The deck of a small tracked robot bends down by 45° at its nose. We need the edge member that stiffens each side of this sloping part.

Let x run down the slope from the knee, z stand square on the plate and y run outward from the robot's middle. The plate is 2.5 mm aluminium 5052, ending at x 165 and y 245. At the knee the level side rail arrives, a 20 x 20 aluminium tube with 2 mm walls, cut at 22.5° to halve the bend. A 20 mm square cross tube meets your part's inner side at y 225, between x 145 and 165. All of it is welded together and then powder coated.

Instruments and their sheet-metal shelf weigh about 4 kg. In a landing at three times gravity that puts about 60 N on the front end of each side. Water drips on it all day. Four a year.

The side rail's end and the 20 mm left between cross tube and plate edge settle the outside: 20 mm square. What remains is the wall, the material and the ends.

I take 6063-T6 tube with a 2 mm wall, like the rail it meets, so both edges of the mitre melt evenly. The load is small. On a 45° slope 60 N acts over 165 × cos 45° = 117 mm, or 7 N m. With a section modulus of 787 mm³ that makes 9 MPa, far below even weld-softened 6063.

The rear end is sawn at 22.5°. The frame bends downward, so the top is the long side: 173.3 mm against 165 along the plate. The front end is square and flush with the plate and the cross tube. It stays open, and because it is the lowest point, water runs out. Two saw cuts make the whole piece.

The part in FreeCAD (millimetres):

```python
"""Nose rail. Here y = 0 is the tube's own middle, which lies 235 from the robot's middle."""

import math
import FreeCAD as App
import Part
from FreeCAD import Vector

NOSE_L = 165
TUBE, TUBE_WALL = 20, 2
MITRE = math.tan(math.radians(22.5))

length = NOSE_L
start = MITRE
end = 0

outline = Part.makePolygon([
    Vector(0, -TUBE / 2, 0),
    Vector(length, -TUBE / 2, 0),
    Vector(length + end * TUBE, -TUBE / 2, TUBE),
    Vector(-start * TUBE, -TUBE / 2, TUBE),
    Vector(0, -TUBE / 2, 0),
])
tube = Part.Face(outline).extrude(Vector(0, TUBE, 0))

inside = TUBE - 2 * TUBE_WALL
tube = tube.cut(Part.makeBox(length + 2 * TUBE, inside, inside, Vector(-TUBE, -inside / 2, TUBE_WALL)))

result = tube
Part.show(result)
```
